A fixed hollow axle carries each wheel of an outdoor robot and lets the drive shaft out of a flameproof hull. Datum: the hull's outer face, outward positive; mm.

- Hull: bore 90, 28 deep, its mouth chamfered by 1; four M8 on an 88 square; flat seat 116 square.
- Reducer at −28: pilot 37 × 3, six M6 on a 70 circle, screwed from outside; each screw hole must be shut flameproof by an M12 × 1.25 plug, 10 long.
- Shaft: 28 diameter, with a 37 × 7 bearing from −24 to −17 that must float; lip seal 28 × 35 × 5 at the outer end.
- Wheel bearings, bore 45: 30 to 46 and 68 to 84; M45 × 1.5 nut to 94; the turning hub's flange starts at 98.
- Wheel seal runs on 55 diameter, 19 to 27.
- Flame paths at least 25 long.
- Load: 1,470 N upward at 85, and 392 N sideways at 140 below the axis.
- 800 a year.

Everything here shares one axis, so the sleeve is turned, and only the flange's flats, seal groove, holes and counterbores are milled. I choose 7075-T6, hard anodised, for low weight and a firm M45 thread. Strength is ample: at the bearing shoulder, 45 outside and 30 inside, (1,470 × 55 + 392 × 140) / 7,179 mm³ = 19 MPa.

The spigot is 89.9 mm and leaves 26 mm of flame path after both chamfers. Its O-ring lies in the flange's face, outside that path. Round the shaft the bore closes to 28.2 mm for 35 mm; beyond that it opens to 30 mm. The 37.02 mm inner seat is 12 mm deep, so the small bearing can float and also leaves room for the reducer's pilot.

The flange is 12 mm thick and clipped to 112 mm square. The bearing seat is 44.99 mm, a sliding fit, because the load stands still on the inner rings.

The part in FreeCAD (millimetres):

```python
"""Axle sleeve."""

import math
import FreeCAD as App
import Part
from FreeCAD import Vector

CLEAR = {3: 3.4, 4: 4.5, 5: 5.5, 6: 6.6, 8: 9, 10: 11, 12: 12.5, 16: 16.5, 20: 20.5}
SIDES = (-1, 1)  # signs for the corners of the screw square
SPIGOT_L = 28
FLANGE_W, FLANGE_D, FLANGE_T, FLANGE_HOLES = 112, 146, 12, 88  # clipped square flange
REDUCER_PCD, REDUCER_SCREWS, REDUCER_SINK = 70, 6, 18
STOPPER_D = 12
STOPPER_CORE = 10.8
STOPPER_TAP = 12
SHAFT_BEARING = -24
SHAFT_SEAL = 89
SLEEVE = [(89.9, -SPIGOT_L, 1), (89.9, 0), (FLANGE_D, 0), (FLANGE_D, FLANGE_T), (55, FLANGE_T), (55, 30, 1), (44.99, 30), (44.99, 96, 1.2),
          (35, 96, 0.5), (35, SHAFT_SEAL), (30, SHAFT_SEAL), (30, 20), (28.2, 19), (28.2, SHAFT_BEARING + 8), (37.02, SHAFT_BEARING + 8), (37.02, -SPIGOT_L, 0.5)]
SLEEVE_GROOVE = (101.5, 4.763, 2.7)


def circle(pcd, count, start=0):
    return [(pcd / 2 * math.cos(math.radians(start + 360 * i / count)), pcd / 2 * math.sin(math.radians(start + 360 * i / count))) for i in range(count)]


def spots(points, z=0):
    return [Vector(x, y, z) for x, y in points]


FLANGE_SCREWS = [(s * FLANGE_HOLES / 2, t * FLANGE_HOLES / 2) for s in SIDES for t in SIDES]


def contour(corners):
    """A turned section's points in the XZ plane, with its chamfers worked in."""
    points = []
    for i, (d, z, *edge) in enumerate(corners):
        here = Vector(d / 2, 0, z)
        if not edge:
            points.append(here)
            continue
        back, ahead = [(Vector(q[0] / 2, 0, q[1]) - here).normalize() for q in (corners[i - 1], corners[(i + 1) % len(corners)])]
        points += [here + back * edge[0], here + ahead * edge[0]]
    return points


def turned(corners):
    points = contour(corners)
    face = Part.Face(Part.makePolygon(points + points[:1]))
    return face.revolve(Vector(0, 0, 0), Vector(0, 0, 1), 360)


def band(inner, outer, z0, z1):
    return turned([(outer, z0), (outer, z1), (inner, z1), (inner, z0)])


middle, width, depth = SLEEVE_GROOVE
down = Vector(0, 0, -1)

sleeve = turned(SLEEVE)
sleeve = sleeve.cut(band(middle - width, middle + width, 0, depth))
sleeve = sleeve.common(Part.makeBox(FLANGE_W, FLANGE_W, 300, Vector(-FLANGE_W / 2, -FLANGE_W / 2, -150)))
for spot in spots(FLANGE_SCREWS, FLANGE_T):
    sleeve = sleeve.cut(Part.makeCylinder(CLEAR[8] / 2, FLANGE_T, spot, down))
for spot in spots(circle(REDUCER_PCD, REDUCER_SCREWS), FLANGE_T):
    sleeve = sleeve.cut(Part.makeCylinder(CLEAR[6] / 2, FLANGE_T + SPIGOT_L, spot, down))
    sleeve = sleeve.cut(Part.makeCylinder(STOPPER_CORE / 2, REDUCER_SINK, spot, down))
    sleeve = sleeve.cut(Part.makeCylinder(STOPPER_D / 2, STOPPER_TAP, spot, down))

result = sleeve
Part.show(result)
```
